The upper half of the cage of a 35 g toy quadcopter keeps fingers and furniture off four rotors. Heights are from the floor, radii from the centre.

- It stands on a frame ring: top face at 28.8 mm, radius 53.1 to 55 mm.
- On each of the four axes the ring carries two snap prongs, 50.8 to 52.2 mm out along the axis. Their outer faces are 5.7 mm either side of the axis. Hooks reach out to 6.4 mm, undersides at 32.55 mm; heads end at 34.1 mm.
- On the diagonals the ring has wedge notches, 2.8 mm wide at the top, 1.4 mm at the bottom, 1.45 mm deep, at radius 53.1 to 54.1 mm.
- Rotors: centres at ±23, ±23 mm, radius 19 mm, tops at 29 mm.
- Air passes freely; a 12 mm finger does not.
- Falls of 1.5 m (0.52 J). Total height at most 60 mm.
- Mirror-red metallic look; comes off for repairs.
- Walls of 0.9 mm or more; 300,000 a year.

Air must pass and fingers must not, so the dome is a web: five rings on eight spokes, with openings at most 8.2 mm wide in plan between rings. It is injection moulded in ABS, which takes a mirror coat.

The skin is 1.1 mm thick on a sphere of 99 mm radius, and the top is at 50.3 mm. A rib 0.95 mm wide and 1.1 mm deep under each spoke stiffens it for falls without closing the web. The four broad spokes, 3.2 mm, lie over the rotors.

Eight ribs hang inside the rim band, each with a step at 32.3 mm for a hook, 0.25 mm below it to allow for scatter and coating. The steps lie under the outer windows, so steel reaches them from above and no lifter is needed. Wedges on the diagonals enter the notches with 0.1 mm of play and let the dome down only in line with its clips. The band's eight slots are open at its lower edge, so they need no slides. A short stem hangs under the hub.

CAD program (FreeCAD, mm):

```python
"""Dome."""

import math
import FreeCAD as App
import Part
from FreeCAD import Vector

RIM_R = 55
RIM_Z = 28.8  # seam of dome and frame
WALL = 0.95
DRAFT = 1
AXES = (0, 90, 180, 270)
DIAGONALS = (45, 135, 225, 315)
DOME_TOP, DOME_R, DOME_SKIN = 50.1, 99, 1.1
HUB_R, HUB_T, LIP_R = 4.4, 1.6, 53.2
DOME_RINGS = ((11.8, 1.4), (19.4, 1.2), (27.4, 1.2), (36.8, 1.2), (46.2, 1.2))  # radius, width
BROAD_SPOKE, THIN_SPOKE = 3.2, 1.9
WINDOW_CORNER, WINDOW_EDGE = 0.9, 0.35
STIFFENER_H = 1.1
BAND_WALL, BAND_DRAFT, SHOULDER = 1.2, 2.5, 0.8
SLOT_L, SLOT_H, SLOT_CORNER, SLOT_ANGLE = 21, 2.5, 0.9, 22
PIP_D, PIP_H = 2.4, 0.2
STEM_D, STEM_Z = 3.2, 40  # hangs under the hub
STUD_R, STUD_H = 0.7, 0.25  # round pips where spokes cross the third and the fifth ring
CLIP_X = 50.8
CLIP_W = 1.4
CLIP_Y = 5.7
CLIP_Z = 32.3
CLIP_PLAY = 0.1
CATCH_T = 1.4
CATCH_FOOT = 1.5
CATCH_DRAFT = 0.6
CATCH_LEAD = 0.75
CATCH_Y, CATCH_END = CLIP_Y + CLIP_PLAY + CATCH_T / 2, CLIP_X + CLIP_W + 0.15
KEY_W = 2.6
KEY_TIP = 1.2
KEY_L = 1.35
KEY_T = 0.9
RING_IN = 53.1


def tan(degrees):
    return math.tan(math.radians(degrees))


def polar(radius, degrees):
    return radius * math.cos(math.radians(degrees)), radius * math.sin(math.radians(degrees))


def turned(shape, angles):
    return [shape.rotated(Vector(0, 0, 0), Vector(0, 0, 1), a) for a in angles]


def polygon(points):
    return Part.Face(Part.makePolygon(points + points[:1]))


def line(start, end):
    return Part.LineSegment(start, end).toShape()


def arc(start, middle, end):
    return Part.Arc(start, middle, end).toShape()


def dome_z(r, under=0):
    """Height of the dome's sphere, or of one that lies `under` it."""
    return DOME_TOP - DOME_R + math.sqrt((DOME_R - under) ** 2 - r * r)


def dome_arc(start, end, under=0, y=0):
    return arc(*[Vector(r, y, dome_z(r, under)) for r in (start, (start + end) / 2, end)])


def window_corner(ring, way, spoke, side, shrink, z):
    """Points of a rounded corner, from the spoke to the ring; `way` is 1 at the inner ring, -1 at the outer."""
    angle, width = spoke
    y = width / 2 + WINDOW_CORNER
    x = math.sqrt((ring + way * WINDOW_CORNER) ** 2 - y * y)
    centre = Vector(x, side * y, z)
    to_spoke = Vector(0, -side, 0)
    to_ring = Vector(-way * x, -way * side * y, 0).normalize()
    middle = (to_spoke + to_ring).normalize()
    turn = App.Rotation(Vector(0, 0, 1), angle)
    return [turn.multVec(centre + d * (WINDOW_CORNER - shrink)) for d in (to_spoke, middle, to_ring)]


def window_outline(inner, outer, first, second, shrink, z):
    """Outline of the opening between two rings and two spokes, each an angle and a width."""
    a = window_corner(inner, 1, first, 1, shrink, z)
    b = window_corner(outer, -1, first, 1, shrink, z)
    c = window_corner(outer, -1, second, -1, shrink, z)
    d = window_corner(inner, 1, second, -1, shrink, z)
    middle = (first[0] + second[0]) / 2
    return Part.Wire([
        line(a[0], b[0]),
        arc(*b),
        arc(b[2], Vector(*polar(outer - shrink, middle), z), c[2]),
        arc(c[2], c[1], c[0]),
        line(c[0], d[0]),
        arc(*d),
        arc(d[2], Vector(*polar(inner + shrink, middle), z), a[2]),
        arc(a[2], a[1], a[0]),
    ])


def dome_windows():
    """The openings of the web, as tapered plugs."""
    edges = [HUB_R, *[r + side * w / 2 for r, w in DOME_RINGS for side in (-1, 1)], LIP_R]
    plugs = []
    for inner, outer in zip(edges[::2], edges[1::2]):
        top, bottom = dome_z(inner) + 0.3, dome_z(outer, DOME_SKIN) - 0.3
        if inner > HUB_R:
            spokes = [(0, THIN_SPOKE), (45, BROAD_SPOKE), (90, THIN_SPOKE)]
        else:
            spokes = [(-45, BROAD_SPOKE), (45, BROAD_SPOKE)]
        for first, second in zip(spokes, spokes[1:]):
            upper = window_outline(inner, outer, first, second, 0, top)
            lower = window_outline(inner, outer, first, second, (top - bottom) * tan(DRAFT), bottom)
            plugs += turned(Part.makeLoft([upper, lower], True, True), AXES)
    return plugs


def band_slots():
    """Eight notches in the band's lower edge, which the frame's flange closes."""
    x, low, high = RIM_R - 5, RIM_Z - 1, RIM_Z + SLOT_H
    root = SLOT_L / 2 + 0.2
    tip = root - (high - low) / tan(85)
    slot = polygon([Vector(x, -root, low), Vector(x, root, low), Vector(x, tip, high), Vector(x, -tip, high)])
    slot = slot.extrude(Vector(7, 0, 0))
    corners = [e for e in slot.Edges if e.BoundBox.ZMin > high - 0.01 and abs(e.Length - 7) < 0.01]
    slot = slot.makeFillet(SLOT_CORNER, corners)
    return turned(slot, [a + side * SLOT_ANGLE for a in AXES for side in (-1, 1)])


def catch_rib(side):
    """Hangs from the band's lip; its step, which lies under an outer window, takes the hook."""
    back, top, foot = RIM_R - BAND_WALL * 0.8, dome_z(LIP_R + 0.4, DOME_SKIN / 2), RIM_Z - CATCH_FOOT
    heel = math.sqrt(RING_IN ** 2 - (CATCH_Y + CATCH_T / 2) ** 2) - CLIP_PLAY
    outline = [(CLIP_X + 0.1, foot), (heel - 0.6, foot), (heel, RIM_Z), (back, RIM_Z), (back, top), (CATCH_END + 0.05, top), (CATCH_END, CLIP_Z), (CLIP_X, CLIP_Z)]
    rib = polygon([Vector(x, 0, z) for x, z in outline]).extrude(Vector(0, side * 2 * CATCH_Y, 0))
    # drafted sides, thinner towards the foot
    half_top = CATCH_T / 2 + (top - CLIP_Z) * tan(CATCH_DRAFT)
    half_foot = CATCH_T / 2 + (foot - CLIP_Z) * tan(CATCH_DRAFT)
    # the bevel that finds the prong's tip
    bevel = CLIP_Y + CLIP_PLAY + CATCH_LEAD
    rise = (bevel - CATCH_Y + half_foot) / (tan(25) - tan(CATCH_DRAFT))
    section = [(bevel, foot), (CATCH_Y + half_foot, foot), (CATCH_Y + half_top, top), (CATCH_Y - half_top, top), (bevel - rise * tan(25), foot + rise)]
    sides = polygon([Vector(RIM_R - 5, side * y, z) for y, z in section]).extrude(Vector(5, 0, 0))
    return rib.common(sides)


def rim_key():
    """The wedge under a broad spoke, on +X."""
    root, tip, low = KEY_W / 2, KEY_TIP / 2, RIM_Z - KEY_L
    outline = [(-tip, low), (tip, low), (root, RIM_Z), (-root, RIM_Z)]
    return polygon([Vector(RING_IN, y, z) for y, z in outline]).extrude(Vector(KEY_T, 0, 0))


def key_rib():
    """Carries the wedge up the inside of the band to the spoke."""
    top = dome_z(RING_IN + KEY_T, DOME_SKIN / 2)
    wires = []
    for z in (RIM_Z, top):
        grow = (z - RIM_Z) * tan(CATCH_DRAFT)
        x1, x2, y = RING_IN - grow, RING_IN + KEY_T + 0.2 + grow, KEY_W / 2 + grow
        wires.append(Part.makePolygon([Vector(x1, -y, z), Vector(x2, -y, z), Vector(x2, y, z), Vector(x1, y, z), Vector(x1, -y, z)]))
    return Part.makeLoft(wires, True, True).fuse(rim_key()).removeSplitter()


def stiffener(start, end):
    top, low = DOME_SKIN / 2, DOME_SKIN + STIFFENER_H
    y = -WALL / 2
    outline = Part.Wire([
        dome_arc(start, end, top, y),
        line(Vector(end, y, dome_z(end, top)), Vector(end, y, dome_z(end, low))),
        dome_arc(end, start + 2, low, y),
        line(Vector(start + 2, y, dome_z(start + 2, low)), Vector(start, y, dome_z(start, top))),
    ])
    return Part.Face(outline).extrude(Vector(0, WALL, 0))


outer = RIM_R - (dome_z(RIM_R) - RIM_Z) * tan(BAND_DRAFT)
inner = outer - BAND_WALL + 0.05

# the shoulder's arc, tangent to the sphere and to the band
ball = Vector(0, 0, DOME_TOP - DOME_R)
corner = Vector(outer, 0, dome_z(outer))
down = (Vector(RIM_R, 0, RIM_Z) - corner).normalize()
outward = Vector(-down.z, 0, down.x)
offset = corner - outward * SHOULDER - ball
along = -offset.dot(down) - math.sqrt(offset.dot(down) ** 2 - offset.dot(offset) + (DOME_R - SHOULDER) ** 2)
if abs(along) > SHOULDER:
    along = -offset.dot(down) + math.sqrt(offset.dot(down) ** 2 - offset.dot(offset) + (DOME_R - SHOULDER) ** 2)
centre = ball + offset + down * along
upward = (centre - ball).normalize()
shoulder = [centre + d * SHOULDER for d in (upward, (upward + outward).normalize(), outward)]

band = Part.makePolygon([
    shoulder[2],
    Vector(RIM_R, 0, RIM_Z),
    Vector(RIM_R - BAND_WALL, 0, RIM_Z),
    Vector(inner, 0, dome_z(inner, DOME_SKIN)),
])
hub = Part.makePolygon([
    Vector(HUB_R - 0.3, 0, dome_z(HUB_R - 0.3, DOME_SKIN)),
    Vector(HUB_R - 0.7, 0, DOME_TOP - HUB_T),
    Vector(0, 0, DOME_TOP - HUB_T),
    Vector(0, 0, DOME_TOP),
])
section = Part.Wire([
    dome_arc(0, shoulder[0].x),
    arc(*shoulder),
    *band.Edges,
    dome_arc(inner, HUB_R - 0.3, DOME_SKIN),
    *hub.Edges,
])
dome = Part.Face(section).revolve(Vector(0, 0, 0), Vector(0, 0, 1), 360)
# the seam of the revolved faces runs along a broad spoke, clear of the windows
dome = dome.rotated(Vector(0, 0, 0), Vector(0, 0, 1), DIAGONALS[0])

# a stiffener under every spoke
ribs = []
for angles, start in ((DIAGONALS, HUB_R - 2), (AXES, DOME_RINGS[0][0])):
    ribs += turned(stiffener(start, inner + 0.4), angles)
pip = Part.makeCylinder(PIP_D / 2, DOME_SKIN / 2 + PIP_H, Vector(0, 0, DOME_TOP - DOME_SKIN / 2))
dome = dome.fuse(ribs + [pip])
dome = dome.cut(band_slots() + dome_windows())

# round the windows' upper edges, but not the seam
skin = max([f for f in dome.Faces if isinstance(f.Surface, Part.Sphere)], key=lambda f: f.Area)
rims = [
    e for e in skin.Edges
    if HUB_R - 1 < math.hypot(e.CenterOfMass.x, e.CenterOfMass.y) < LIP_R + 0.1
    and abs(e.CenterOfMass.x - e.CenterOfMass.y) > 0.01
]
dome = dome.makeFillet(WINDOW_EDGE, rims)

catches = turned(catch_rib(1), AXES) + turned(catch_rib(-1), AXES)
keys = turned(key_rib(), DIAGONALS)
stem_l = DOME_TOP - HUB_T / 2 - STEM_Z
stem = Part.makeCone(STEM_D / 2 - stem_l * tan(DRAFT), STEM_D / 2, stem_l, Vector(0, 0, STEM_Z))
studs = [
    Part.makeSphere(STUD_R, Vector(*polar(r, a), dome_z(r, STUD_R - STUD_H)))
    for angles, (r, _) in ((DIAGONALS, DOME_RINGS[2]), (AXES, DOME_RINGS[4]))
    for a in angles
]
dome = dome.fuse(catches + keys + [stem] + studs).removeSplitter()

result = dome
Part.show(result)
```
